- Hangs from a centrifuge's lid; a sprung hook in the housing catches it and keeps the lid shut.
- Datum: upper face of the lid's 1.5 sheet (z 0), centre of the slot there (y 0, rearward). The slot is 29.3 x 3.3.
- Hook, 3 thick: shank from y −5.5 to 1, top at z −8.5. Its nose points forward to y −9.5, underside at z −12.4, ramp above. It swings back 4.7 at the nose to let go.
- Switch button at y 10.7, free tip at z −17.6: it must be pressed 1.2 to 3.5 when the lid is shut.
- Leant on, the lid may sink 1, no further.
- The housing's slot for it: 37 x 5.5.
- Load: 227 N upward, if one side takes all.
- One design for the left and right sides; 4,000 a year.

The hook needs a jaw in front and the switch a foot behind. Making both legs alike gives a symmetrical part that can't be fitted the wrong way round. It is laser cut from 3 mm hard-rolled 301, which resists wear from the hook without a hardening step.

The jaws' upper faces lie at z −12.5, just under the nose, and overlap it by 3 mm. Their tips are slanted to ride down the hook's ramp. The jaws stand 13 apart, so the hook can swing back between them.

The feet end at z −19.5 and press the switch by 1.9. The throat lies 1 mm above the hook's top and lands on it when someone leans on the lid.

At 227 N, a leg 4 wide sees 227 x 4.5 / 8 + 227 / 12 = 147 MPa. A head 36 wide rests on the lid's sheet, so a pull doesn't load the weld. The weld does carry the push when the lid is shut or leant on.

The part in OpenSCAD (millimetres):

```openscad
// Striker. Two jaws that face each other, so that it serves on either side.
// Heights here count from the bench: the upper face of the lid's sheet, z 0 in the brief, is at z 222.5.

$fn = 96;

DECK = 214;
SKIN = 1.5;
LID_Z = 221;
LOCK_T = 3;
JAW_Z = 210;
JAW_H = 7;

top = LID_Z + SKIN;
tip = JAW_Z - JAW_H;
throat = DECK + 1;  // lands on the hook, if the lid is leant on

// [y, z, corner radius]
half = [
    [18, top + 6, 2],
    [18, top, 0],
    [14.5, top, 0],
    [14.5, tip, 2],
    [9, tip, 1],
    [6.5, tip + 3, 1],
    [6.5, JAW_Z, 0.3],
    [10.5, JAW_Z, 0.8],
    [10.5, throat, 1.5]
];

function unit(v) = v / norm(v);

// The arc of radius r that rounds corner p between its neighbours a and b
function corner(a, p, b, r) =
    let (
        u = unit(a - p),
        v = unit(b - p),
        angle = acos(u * v),
        centre = p + unit(u + v) * r / sin(angle / 2),
        start = p + u * r / tan(angle / 2) - centre,
        sweep = sign(cross(v, u)) * (180 - angle),
        n = ceil($fn * abs(sweep) / 360)
    )
    [for (i = [0 : n])
        let (t = sweep * i / n)
        centre + [start[0] * cos(t) - start[1] * sin(t),
                  start[0] * sin(t) + start[1] * cos(t)]];

// A face through the points; the third number rounds that corner.
module outline(points) {
    n = len(points);
    xy = [for (p = points) [p[0], p[1]]];
    polygon([for (i = [0 : n - 1])
        each points[i][2] > 0
            ? corner(xy[(i + n - 1) % n], xy[i], xy[(i + 1) % n], points[i][2])
            : [xy[i]]]);
}

rotate([90, 0, 90])
    linear_extrude(height = LOCK_T, center = true)
        outline(concat(
            half,
            [for (i = [len(half) - 1 : -1 : 0]) [-half[i][0], half[i][1], half[i][2]]]
        ));
```
